This reel winds an engine starter's rope, houses its rewind spring and drives two pawls. Heights start at the post's collar, on which it rests.

- Post: journal tapering from 14.5 mm at 0 to 14.05 mm at 20 mm.
- Rope: 4 mm, 1.5 m to wind, centre at least 50 mm from the axis, leaving at 16 mm height; 250 N, 15 Nm. It must be held while the spring is preloaded.
- Housing: cone of 66.4 mm radius at 0, widening at 16°; rope must not pass the rims.
- Spring anchor: fixed steel plate, 90 mm wide, its top 2.1 mm below 0.
- Engine's cup: 61 mm bore, 68 mm outside, rim at 19.5 mm.
- Spring: 83 mm coil from 0.6 to 11.7 mm, round a fixed arbor of 20.4 mm bore, needing a cover; outer hook of 2.4 mm inside radius, centred at 43.8 mm.
- Pawls: opposite, pivots at 19 mm; 10 mm roots, 3.42 mm thick, swinging 32°; 700 N on one.
- Friction plate: above 28.8 mm; its neck and clip, 18.5 mm wide, reach down to 22.9 mm.
- 200,000 a year; -20 to 80 °C.

So many neighbours in one turning piece call for a moulding: PA6-GF30, with walls of about 2.5 mm, though the drum's thickens to 5.5 mm at the foot of the recess, where a sink mark does no harm. It opens along the axis, with two slides for the rope groove and the spring cover's windows. It fills through the bore, so that it stays round, and the gate is drilled out.

The drum is 99 mm wide. An 8.4 mm groove takes two ropes side by side, in two layers with a part turn on top. The rims, 138 and 132 mm, pass the housing at about 3 mm.

A 93 mm recess, 8 mm deep, makes room for the cup, and a 57 mm hub stands inside it. The hub's sockets take the pawls' roots at 700/(10 × 3.42) = 20 MPa, and a flat stop ends their swing.

Behind the web, a round wall holds the spring, and a 4.4 mm post its hook. The knot sits in a raised pocket, from which a slot leads the rope to the drum. A rim notch and a peg hold the rope during preloading.

The part in CadQuery (millimetres):

```python
"""Reel. The post's collar, from which the brief counts heights, lies at z = 6.5; the engine's side is up."""

import cadquery as cq
import math

COLLAR_TOP = 6.5
WALL, DRAFT, LEAST_DRAFT, ROOT_FILLET = 2.5, 1, 0.6, 0.7
REEL_ANGLE = 39
REEL_R, RIM_Z, RIM_STEP, FACE_R, FACE_Z = 69, 28, 0.6, 64, 29
RECESS_R, RECESS_FLOOR_R, RECESS_Z = 46.5, 44, 21
HUB_R, HUB_TOP = 28.5, 35.2  # inside the engine's cup, of 61 bore, whose windows lie in opposite pairs
RIB_COUNT, RIB_START, RIB_FOOT, RIB_H, RIB_SLOPE = 6, 30, 2.2, 1.2, 25
POCKET_IN, POCKET_OUT, POCKET_W, POCKET_WALL, POCKET_H = 46.7, 64, 27, 1.7, 6.2
KNOT_AT, KNOT_HOLE = (-56, 3), 4.6
KNOT_SLOT_L = 9
BOX_X, BOX_L, BOX_W, BOX_H, BOX_WALL = -43, 5, 10, 4, 1.2
NOTCH_W, RAMP_R, RAMP_DEPTH = 4.2, 61, 1.2
PEG_R, PEG_D, PEG_H = 56, 4.4, 6
ARROW_AT, ARROW_R, ARROW_TURN, ARROW_DEPTH = (-50.5, -24.5), 3.3, 83, 0.3
DRUM_R, FLANGE_R, GROOVE_W, GROOVE_FLARE = 49.5, 66, 8.4, 0.4
BORE_D, BOSS_D, WELL_D, WELL_Z = 14.3, 18.8, 22, 29
SEAT_Z, CORING_DEPTH, WEB_RIB_W = 31.5, 3, 1.6
CHAMBER_R, CHAMBER_Z, CHAMBER_WALL, HOOK_GAP, HOOK_POST_D = 41.5, 5.3, 2.2, 6, 4.4
WEB_Z = RECESS_Z - WALL
GROOVE_TOP = FACE_Z - WALL
GROOVE_Z = GROOVE_TOP - GROOVE_W
FLANGE_Z = GROOVE_Z - WALL
STRIP_T = 0.6
SPRING_OUT = 41.1
HOOK_R = 2.7
COVER_T = 0.8
COVER_Z = 6.2
COVER_PLAY = 0.1
EAR_Y = 24
EAR_W = 6
PAWL_R, PAWL_ANGLE, PAWL_SWING = 19, -12, 32
PAWL_ROOT_D = 10
PAWL_BACK = 0.5
PAWL_CORNER = 1.8
PAWL_PLAY = 0.2
SEAT_WALL, STOP_L = [(0, 0), (-7.9, -5.6), (-10, -10), (-10, -28), (15, -28)], 11.5
STOP_ROUND = 0.5


def lean(height, angle=DRAFT):
    return height * math.tan(math.radians(angle))


def turned(point, angle):
    (x, y), a = point, math.radians(angle)
    return (x * math.cos(a) - y * math.sin(a), x * math.sin(a) + y * math.cos(a))


def drafted(plan, height, draft=DRAFT):
    """A plan raised or sunk from z = 0, narrowing by the draft, or widening if the draft is negative."""
    (face,) = plan
    start = face.outerWire()
    end = start.offset2D(-lean(abs(height), draft), "intersection")[0].moved(cq.Location((0, 0, height)))
    return cq.Workplane(obj=cq.Solid.makeLoft([start, end]))


def at_both_pawls(tool):
    first = tool.rotate((0, 0, 0), (0, 0, 1), PAWL_ANGLE - REEL_ANGLE)
    return first.union(first.rotate((0, 0, 0), (0, 0, 1), 180))


def pawl_seat():
    """The room in which a pawl swings: a socket for its root, a wall behind its belly, and a stop for its back."""
    stop = [turned(p, PAWL_SWING) for p in ((HUB_R, -STOP_L), (PAWL_BACK, -STOP_L), (PAWL_BACK, 0))]
    root_r = PAWL_ROOT_D / 2 + PAWL_PLAY
    return (
        cq.Sketch()
        .circle(root_r)
        .polygon([*SEAT_WALL, *stop, SEAT_WALL[0]])
        .clean()
        .vertices(cq.selectors.BoxSelector((-root_r, -root_r, -1), (root_r, -1, 1)))
        .fillet(PAWL_CORNER)
    )


def hub_coring():
    """The hollow in the hub's top, from one pawl's socket to the wall behind the other's belly."""
    near, far = (turned((PAWL_R + x - WALL, y), 180) for x, y in SEAT_WALL[2:4])
    return (
        cq.Sketch()
        .polygon([(0, 0), (HUB_R, 0), (HUB_R, HUB_R), far, near, (0, 0)])
        .circle(HUB_R - WALL, mode="i")
        .circle(WELL_D / 2 + WALL, mode="s")
        .push([(PAWL_R, 0)])
        .circle(PAWL_ROOT_D / 2 + WALL, mode="s")
        .reset()
        .vertices()
        .fillet(2 * ROOT_FILLET)
    )


def pocket_plan(inset):
    return (
        cq.Sketch()
        .push([(inset - POCKET_OUT + POCKET_OUT / 4, 0)])
        .rect(POCKET_OUT / 2, POCKET_W - 2 * inset)
        .reset()
        .circle(POCKET_IN + inset, mode="s")
        .vertices()
        .fillet(ROOT_FILLET)
    )


def ear_windows(length=2 * DRUM_R):
    return (
        cq.Workplane("XY", origin=(0, 0, COVER_Z + COVER_T / 2))
        .rarray(1, 2 * EAR_Y, 1, 2)
        .box(length, EAR_W + 4 * COVER_PLAY, COVER_T + 2 * COVER_PLAY)
    )


deck, well, hub_foot = SEAT_Z - WALL, WELL_Z - WALL, HUB_R + lean(HUB_TOP - RECESS_Z)
chamber_lean = lean(WEB_Z - CHAMBER_Z, LEAST_DRAFT)
outline = [
    # Spring side, outward: boss, well, hub, web with the wall of the spring's chamber, and drum
    (BORE_D / 2 + lean(WELL_Z - COLLAR_TOP, LEAST_DRAFT), COLLAR_TOP), (BOSS_D / 2, COLLAR_TOP),
    (BOSS_D / 2 + lean(well - COLLAR_TOP), well), (WELL_D / 2 + WALL, well), (WELL_D / 2 + WALL + lean(WALL), deck),
    (HUB_R - WALL, deck), (hub_foot - WALL, WEB_Z),
    (CHAMBER_R, WEB_Z), (CHAMBER_R + chamber_lean, CHAMBER_Z),
    (CHAMBER_R + CHAMBER_WALL - chamber_lean, CHAMBER_Z), (CHAMBER_R + CHAMBER_WALL, WEB_Z),
    (DRUM_R - WALL, WEB_Z), (DRUM_R - WALL + lean(WEB_Z - FLANGE_Z), FLANGE_Z), (FLANGE_R, FLANGE_Z),
    # Rope groove
    (FLANGE_R, GROOVE_Z - GROOVE_FLARE), (DRUM_R, GROOVE_Z), (DRUM_R, GROOVE_TOP), (REEL_R, GROOVE_TOP + GROOVE_FLARE),
    # Engine side, inward: rim, face, recess, hub and well
    (REEL_R, RIM_Z), (FACE_R + RIM_STEP, FACE_Z - RIM_STEP), (FACE_R, FACE_Z), (RECESS_R, FACE_Z),
    (RECESS_FLOOR_R, RECESS_Z), (hub_foot, RECESS_Z), (HUB_R, HUB_TOP),
    (WELL_D / 2 + lean(HUB_TOP - WELL_Z), HUB_TOP), (WELL_D / 2, WELL_Z), (BORE_D / 2, WELL_Z),
]
roots = cq.selectors.BoxSelector((BOSS_D / 2, FLANGE_Z, -1), (RECESS_R - 1, HUB_TOP - 1, 1))
groove_roots = cq.selectors.BoxSelector((DRUM_R - 1, FLANGE_Z, -1), (DRUM_R + 1, FACE_Z, 1))
profile = cq.Sketch().polygon([*outline, outline[0]]).vertices(roots + groove_roots).fillet(ROOT_FILLET)
reel = cq.Workplane("XZ").placeSketch(profile).revolve(360, (0, 0, 0), (0, 1, 0))

# Windows for the cover's ears and a gap in the wall of the spring's chamber, and the post for the outer hook
reel = reel.cut(ear_windows())
gap_lean = lean(WEB_Z - CHAMBER_Z)
reel = reel.cut(
    cq.Workplane("XY", origin=(-CHAMBER_R, HOOK_GAP / 2, WEB_Z))
    .rect(4 * CHAMBER_WALL, HOOK_GAP)
    .workplane(offset=CHAMBER_Z - WEB_Z)
    .rect(4 * CHAMBER_WALL + 2 * gap_lean, HOOK_GAP + 2 * gap_lean)
    .loft()
)
reel = reel.union(
    cq.Workplane("XY", origin=(-SPRING_OUT - HOOK_R, HOOK_R - (STRIP_T + HOOK_POST_D) / 2, WEB_Z))
    .circle(HOOK_POST_D / 2)
    .extrude(CHAMBER_Z - WEB_Z, taper=LEAST_DRAFT)
)

# Ribs under the hub, and in the recess
web_rib_l, recess_rib_l = HUB_R - BOSS_D / 2, RECESS_R - HUB_R
reel = reel.union(
    cq.Workplane("XY", origin=(0, 0, deck))
    .polarArray(BOSS_D / 2 - 1 + web_rib_l / 2, RIB_START, 360, RIB_COUNT)
    .rect(web_rib_l, WEB_RIB_W)
    .extrude(WEB_Z - deck, taper=DRAFT)
)
reel = reel.union(
    cq.Workplane("XY", origin=(0, 0, RECESS_Z))
    .polarArray(HUB_R - 1 + recess_rib_l / 2, RIB_START, 360, RIB_COUNT)
    .rect(recess_rib_l, RIB_FOOT)
    .extrude(RIB_H, taper=RIB_SLOPE)
)

# Pawl seats, with a round-bottomed groove at the foot of each stop, and the coring between them
seat = drafted(pawl_seat(), HUB_TOP - SEAT_Z, -LEAST_DRAFT)
stop_groove = (
    cq.Workplane("XZ", origin=(PAWL_BACK - STOP_ROUND, -STOP_L, 0))
    .circle(STOP_ROUND)
    .extrude(STOP_L / 2, both=True)
    .rotate((0, 0, 0), (0, 0, 1), PAWL_SWING)
)
coring = drafted(hub_coring(), -CORING_DEPTH)
reel = (
    reel.cut(at_both_pawls(seat.translate((PAWL_R, 0, SEAT_Z))))
    .cut(at_both_pawls(stop_groove.translate((PAWL_R, 0, SEAT_Z))))
    .cut(at_both_pawls(coring.translate((0, 0, HUB_TOP))))
)

# Knot pocket, with a slot that leads the rope down to the drum
reel = reel.union(
    cq.Workplane("XY", origin=(0, 0, RIM_Z))
    .placeSketch(pocket_plan(0))
    .extrude(FACE_Z + POCKET_H - RIM_Z, taper=DRAFT)
)
reel = reel.cut(drafted(pocket_plan(POCKET_WALL), -POCKET_H).translate((0, 0, FACE_Z + POCKET_H)))
reel = reel.cut(
    cq.Workplane("XY", origin=(KNOT_AT[0] + (KNOT_SLOT_L - KNOT_HOLE) / 2, KNOT_AT[1], FACE_Z))
    .slot2D(KNOT_SLOT_L, KNOT_HOLE)
    .extrude(-WALL)
)

# Box over the hook post
box_plan = cq.Sketch().rect(BOX_L, BOX_W).vertices().fillet(1)
box_room = cq.Sketch().rect(BOX_L - 2 * BOX_WALL, BOX_W - 2 * BOX_WALL).vertices().fillet(0.5)
reel = reel.union(
    cq.Workplane("XY", origin=(BOX_X, 0, RECESS_Z)).placeSketch(box_plan).extrude(BOX_H, taper=DRAFT)
)
reel = reel.cut(drafted(box_room, -BOX_H).translate((BOX_X, 0, RECESS_Z + BOX_H)))

# Notch and peg, which hold the rope while the spring is wound
reel = reel.cut(
    cq.Workplane("XY", origin=(REEL_R, 0, FACE_Z)).slot2D(2 * (REEL_R - FACE_R), NOTCH_W).extrude(-WALL)
)
reel = reel.cut(
    cq.Workplane("XY", origin=((RAMP_R + REEL_R) / 2, 0, FACE_Z))
    .rect(REEL_R - RAMP_R, NOTCH_W)
    .extrude(-RAMP_DEPTH)
)
reel = reel.union(
    cq.Workplane("XY", origin=(PEG_R, 0, FACE_Z)).circle(PEG_D / 2).extrude(PEG_H, taper=2 * DRAFT)
)

# Arrow head beside the pocket
reel = reel.cut(
    cq.Workplane("XY", origin=(*ARROW_AT, FACE_Z))
    .transformed(rotate=(0, 0, ARROW_TURN))
    .polygon(3, 2 * ARROW_R)
    .extrude(-ARROW_DEPTH, taper=45)
)

result = reel
```
